- Mount for the motor that pulls a gantry carriage by a toothed belt; one per machine, 30 a year.
- Datum: the motor's level 30 mm output shaft, at the gear's flange face.
- The gear case is 170 mm high, with four M10 threads at 120 x 120 mm. The unit weighs 41 kg, centred about 100 mm behind the flange, and its motor points away from the support.
- Support: the end of a 60 mm square steel tube, centred 125 mm to one side of the shaft at the same height. It ends 10 mm in front of the flange face.
- The belt pulls level with up to 2 kN, 65 mm in front of the flange.
- The pulley is fixed to the shaft on the bench; its hub begins 23 mm in front of the flange. The unit is then lowered in from above.

The gap between flange and tube calls for a flat plate 10 mm thick. I weld it to the tube, so S235 suits it.

The belt bends it: 2 kN at 65 mm is 130 N m. Even if only the 60 mm opposite the tube did the work, the stress would be 130 MPa. The unit's weight, 100 mm behind the flange, also twists the plate with 40 N m, about 20 MPa over the same 60 mm.

With the pulley already on, the shaft could not pass a closed hole. A 36 mm slot runs from the shaft's place up through the top edge, and the 30 mm shaft drops into it. The pulley's hub clears the plate by 13 mm.

The plate is 170 mm high like the gear case. It reaches 85 mm past the shaft on the motor's side and 170 mm on the other, which covers the tube with 15 mm left for the weld. The laser cuts everything, including four 11 mm bolt holes.

The part in CadQuery (millimetres):

```python
"""Carriage gear plate. The origin is the shaft's axis at the gear's flange face; x points toward the motor, y down and z toward the pulley."""

import cadquery as cq

CLEAR = {10: 11}  # ISO 273
BOLTS = (120, 120)
THREAD = 10
GEAR_PLATE_T = 10

result = (
    cq.Workplane("XY", origin=(-170, 0, 0))
    .box(255, 170, GEAR_PLATE_T, centered=(False, True, False))
    .edges("|Z")
    .fillet(6)
    .faces(">Z")
    .workplane(origin=(0, 0, 0))
    .rarray(*BOLTS, 2, 2)
    .hole(CLEAR[THREAD])
    .faces(">Z")
    .workplane(origin=(0, 0, 0))
    .center(0, -200)
    .slot2D(400 + 36, 36, 90)
    .cutBlind(-GEAR_PLATE_T)
)
```
